A 780 g walking robot has no sideways joints, so each foot must reach under the body's middle, 49 mm inward of its leg, and at least 10 mm beyond, while both feet stand flat side by side with legs 98 mm apart. From the floor directly below the leg's middle, the ankle servo stands with its tail 2.5 mm up, 36 mm across its outward and inward faces and 20 mm fore and aft, with pilots for 2 mm screws in the outward face at 12.5 mm height (±7 mm fore and aft) and 5.5 mm (centre), and in the inward face at 5.5 mm (±7 mm); a turning fork comes down to 22.5 mm. The robot may be 120 mm deep, it works on dry tables, and 2,000 feet are needed a year.

Two feet can't both fill the space under the middle, so each sends two fingers there, placed to pass beside the other's. They reach 60 mm inward, 11 mm past the middle. The pattern is arranged so that one piece, turned half round, makes the opposite foot, with 5.5 mm between neighbouring fingers.

I cut the sole from 1.5 mm 5052-H32, 105 mm long. The fingers are 29 × 9 mm, and the full 7.7 N on one tip gives 7.7 × 29 / 3.4 = 66 MPa at its root, against a yield near 190 MPa.

The servo is held between two tabs, folded up from windows in the sole, so nothing stands below the floor face. They are 20 mm wide and 16 mm high, which covers the upper screws and stays 6.5 mm under the fork. A 7.5 mm bridge remains between the windows. The lower holes are 1.3 mm from the bend and are drilled afterwards.

The model, in FreeCAD:

```python
"""Sole."""

import math

import FreeCAD as App
import Part
from FreeCAD import Vector

SIDES = (1, -1)
ANKLE_Z = 32.5
M2_FREE = 2.4
SHEET = 1.5
FORK = 36.3  # between the cheeks that hold a servo case
SOLE_L, SOLE_IN, SOLE_OUT, SOLE_R = 105, 31, 24.5, 4  # in, out: from the leg's middle to the long edges
FINGER_L, FINGER_W, FINGER_R = 29, 9, 3
FINGER_Y = (-33.5, 48)  # the middles of the two fingers; the opposite sole, turned half round, has them at 33.5 and -48
TAB_W, TAB_H, TAB_RELIEF, BRIDGE = 20, 16, 1.5, 7.5
SCREW_Y = 7
NEAR_ROW = 20
FAR_ROW = 27
FACE_SCREWS = [(NEAR_ROW, SCREW_Y), (NEAR_ROW, -SCREW_Y), (FAR_ROW, 0)]
TAIL_SCREWS = [(FAR_ROW, s * SCREW_Y) for s in SIDES]
TAB_ROOT = FORK / 2 + 2 * SHEET  # where a tab's bend leaves the sole
WINDOW_END = TAB_ROOT + TAB_RELIEF / 2
TAB_HOLES = {1: FACE_SCREWS, -1: TAIL_SCREWS}  # 1 is the outer tab, on the servo's outward face


def upright_edges(shape):
    return [e for e in shape.Edges if abs(e.Vertexes[0].Z - e.Vertexes[-1].Z) > SHEET / 2]


def centred_box(length, width, x, y):
    """A piece of sheet on z = 0 with its middle at x, y."""
    return Part.makeBox(length, width, SHEET, Vector(x - length / 2, y - width / 2, 0))


def sole_plan():
    """The sole round the leg's middle, fingers toward -x, with the two windows that its tabs come from."""
    plan = centred_box(SOLE_IN + SOLE_OUT, SOLE_L, (SOLE_OUT - SOLE_IN) / 2, 0)
    fingers = [centred_box(FINGER_L, FINGER_W, -SOLE_IN - FINGER_L / 2, y) for y in FINGER_Y]
    plan = plan.multiFuse(fingers).removeSplitter()

    def is_corner(e):
        c = e.CenterOfMass
        return abs(c.y) > SOLE_L / 2 - 1 and c.x > -SOLE_IN - 1

    rest = [e for e in upright_edges(plan) if not is_corner(e)]
    plan = plan.makeFillet(FINGER_R, rest)
    corners = [e for e in upright_edges(plan) if is_corner(e)]
    plan = plan.makeFillet(SOLE_R, corners)
    for s in SIDES:
        window = centred_box(WINDOW_END - BRIDGE / 2, TAB_W + 2 * TAB_RELIEF, s * (WINDOW_END + BRIDGE / 2) / 2, 0)
        window = window.makeFillet(0.5, upright_edges(window))
        plan = plan.cut(window)
    roots = [centred_box(WINDOW_END - TAB_ROOT, TAB_W, s * (TAB_ROOT + WINDOW_END) / 2, 0) for s in SIDES]
    return plan.multiFuse(roots).removeSplitter()


def make_bend(s):
    """The quarter bend from the sole up to a tab."""

    def point(radius, angle):
        a = math.radians(angle)
        return Vector(s * (TAB_ROOT - radius * math.sin(a)), -TAB_W / 2, 2 * SHEET - radius * math.cos(a))

    outer = [point(2 * SHEET, a) for a in (0, 45, 90)]
    inner = [point(SHEET, a) for a in (90, 45, 0)]
    profile = Part.Wire([
        Part.Arc(*outer).toShape(),
        Part.LineSegment(outer[-1], inner[0]).toShape(),
        Part.Arc(*inner).toShape(),
        Part.LineSegment(inner[-1], outer[0]).toShape(),
    ])
    return Part.Face(profile).extrude(Vector(0, TAB_W, 0))


def make_tab(s):
    """The upright tab with its screw holes."""
    x0 = s * (FORK + SHEET) / 2 - SHEET / 2
    tab = Part.makeBox(SHEET, TAB_W, TAB_H - 2 * SHEET, Vector(x0, -TAB_W / 2, 2 * SHEET))
    top = [
        e for e in tab.Edges
        if e.CenterOfMass.z > TAB_H - 0.01 and abs(e.CenterOfMass.y) > TAB_W / 2 - 0.01
    ]
    tab = tab.makeFillet(SHEET, top)
    for x, y in TAB_HOLES[s]:
        hole = Part.makeCylinder(M2_FREE / 2, SHEET + 2, Vector(x0 - 1, y, ANKLE_Z - x), Vector(1, 0, 0))
        tab = tab.cut(hole)
    return tab


sole = sole_plan()
for s in SIDES:
    sole = sole.multiFuse([make_bend(s), make_tab(s)]).removeSplitter()

result = sole
Part.show(result)
```
